This rod joins piston to poppet in an air-operated vacuum valve baked at 150 °C, sliding 15 mm up and back 300,000 times through a 10 mm dry bush and a greased O-ring. Shut, with heights from the floor of the poppet's T-slot, the slot is 10.3 mm wide and 3 mm high under a 2 mm roof with a 6 mm opening, and a pin's side 5.15 mm off the axis closes its mouth; the bush spans 24.5 to 36.5 mm, the O-ring groove 40.25 to 42.75 mm, and a piston disc (2.5 mm thick, 6.1 mm bore) starts at 51 mm, its rubber hub at 48 mm. An M6 nut and washer clamp the disc at 1.5 N m, an M3 service screw reaches down to 64.5 mm to lift the rod, a stuck poppet pulls 228 N (piston 346 − spring 118), and 1,500 are needed yearly.

I turn the rod from bright drawn 304 bar and grind it to 9.97 mm, because bush and O-ring both run on it. The full diameter spans 7.5 to 49.5 mm. At full lift the bush reaches down to 9.5 mm on the rod, so it is always fully supported. A 1.5 mm cone at the top leads the rod through the O-ring.

The 9.9 × 2.8 mm head has 0.2 mm end play in the slot, which lets the poppet settle flat. Its 5.5 mm neck sees 228 / 23.8 = 10 MPa.

The nut clamps with about 1.5 / (0.2 × 0.006) = 1,250 N, or 75 MPa in the 4.6 mm thread undercut.

A 3 mm cross hole at 45.5 mm takes a pin that resists the nut's torque. It lies between O-ring and hub, and opening carries it away from the O-ring.

The stud ends at 67 mm, so the service screw catches 2.5 mm of thread before it lifts.

CAD program (CadQuery, mm):

```python
"""Shaft."""

import cadquery as cq

EDGE = 0.3
LEAD_IN, LEAD_D = 1.5, 0.8  # 15 degree cones that seals pass over
SHAFT_D, SHAFT_PLAY, SHOULDER = 10, 0.03, 51
HEAD_D, HEAD_T, NECK_D, NECK_TOP = 9.9, 2.8, 5.5, 6
STUD_D, STUD_LENGTH, UNDERCUT_D, UNDERCUT_W = 6, 16, 4.6, 1.5
CROSS_D, CROSS_SINK_D, CROSS_SINK_ANGLE, CROSS_Z = 3, 4, 120, SHOULDER - 5.5
CAGE_D, CAGE_THREAD, CAGE_CORE, CAGE_DEPTH = 3, 6, 2.5, 7.5
DISC_T = 2.5
SHAFT_LENGTH = SHOULDER + STUD_LENGTH


def half_section(*corners):
    """Half the section of a round piece, from (diameter, height) corners."""
    return cq.Workplane("XZ").polyline([(d / 2, z) for d, z in corners]).close()


d = SHAFT_D - SHAFT_PLAY
undercut_z = SHOULDER + DISC_T
p = (
    half_section((0, 0), (HEAD_D, 0), (HEAD_D, HEAD_T), (NECK_D, HEAD_T), (NECK_D, NECK_TOP),
                 (d - LEAD_D, NECK_TOP), (d, NECK_TOP + LEAD_IN), (d, SHOULDER - LEAD_IN),
                 (d - LEAD_D, SHOULDER), (STUD_D, SHOULDER),
                 (STUD_D, undercut_z), (UNDERCUT_D, undercut_z),
                 (UNDERCUT_D, undercut_z + UNDERCUT_W), (STUD_D, undercut_z + UNDERCUT_W),
                 (STUD_D, SHAFT_LENGTH), (0, SHAFT_LENGTH))
    .revolve(360, (0, 0), (0, 1))
    .faces("<Z").edges().chamfer(EDGE)
    .faces(">Z").edges().chamfer((STUD_D - UNDERCUT_D) / 2)
)

# A pin in the cross hole holds the shaft against the nut; the hole stays above the shaft seal
for way in (1, -1):
    side = cq.Plane(origin=(way * d / 2, 0, CROSS_Z), xDir=(0, 1, 0), normal=(way, 0, 0))
    p = (
        p.copyWorkplane(cq.Workplane(side))
        .pushPoints([(0, 0)])
        .cskHole(CROSS_D, CROSS_SINK_D, CROSS_SINK_ANGLE, depth=d)
    )

# M3: a screw through the vent cages the spring for service
result = (
    p.copyWorkplane(cq.Workplane("XY", origin=(0, 0, SHAFT_LENGTH)))
    .pushPoints([(0, 0)])
    .cboreHole(CAGE_CORE, CAGE_D, CAGE_THREAD, depth=CAGE_DEPTH)
)
```
